Twenty of these a year form the flat wings of a gripper's jaws, which press down on a sand core through a soft pad. Measured from the wing's outer corner at the jaw's inner tip, the jaw's centre plate runs along it 104 mm in, an upright plate stands at its far end 245 mm along and reaches 61 mm below the wing, and an 8 mm gusset stands on top of it, centred 50 mm in; all three are welded to it. The pad below is held by M6 screws at 16, 124 and 232 mm along, in two rows 15 and 50 mm in, and pushes up with 1,870 N at worst.

The wing fills the rectangle between its neighbours: 245 x 104 mm, laser cut from 10 mm S355, which welds readily to the rest of the jaw.

Even without help from the gusset, the plate is strong enough. With the load under the gusset, 54 mm from the centre plate, the seam there bends with 1,870 × 54 / (245 × 10² / 6) = 25 MPa.

The six M6 threads are drilled and tapped after welding, in a jig, so that they match the pad whatever the welds have pulled. The row 50 mm in lies right under the gusset. It therefore has to be drilled from the pad's side, and runs out in the gusset's foot. On that side the upright is in the chuck's way, only 13 mm from the last hole of each row, so these two need a long drill and tap that stand out more than 61 + 10 = 71 mm. Until then the part is a plain rectangle, so one blank serves both sides of a jaw.

The model, in CadQuery:

```python
"""Sole. Its origin is the outer corner of the tip, half way through the plate; it is turned over for the other side."""

import cadquery as cq

PLATE_T = 10
SOLE_TIP, UPRIGHT_X, JAW_W = 166, 411, 348
SPINE_W = 140
SOLE_L, SOLE_W = UPRIGHT_X - SOLE_TIP, (JAW_W - SPINE_W) / 2
SOLE_MIDDLE, SOLE_PITCH, SOLE_HOLES_Y = 290, 108, 159
TOWER_Y = 124

SOLE_HOLES = [(SOLE_MIDDLE + k * SOLE_PITCH - SOLE_TIP, y - JAW_W / 2) for y in (SOLE_HOLES_Y, TOWER_Y) for k in (-1, 0, 1)]  # two rows; the second, at TOWER_Y, lies under the gusset

sole = (
    cq.Workplane("XY")
    .box(SOLE_L, SOLE_W, PLATE_T, centered=(False, False, True))
    .translate((0, -SOLE_W, 0))
    .workplane(origin=(0, 0, 0), offset=PLATE_T / 2)
    .pushPoints(SOLE_HOLES)
    .hole(6)
)

result = sole
```
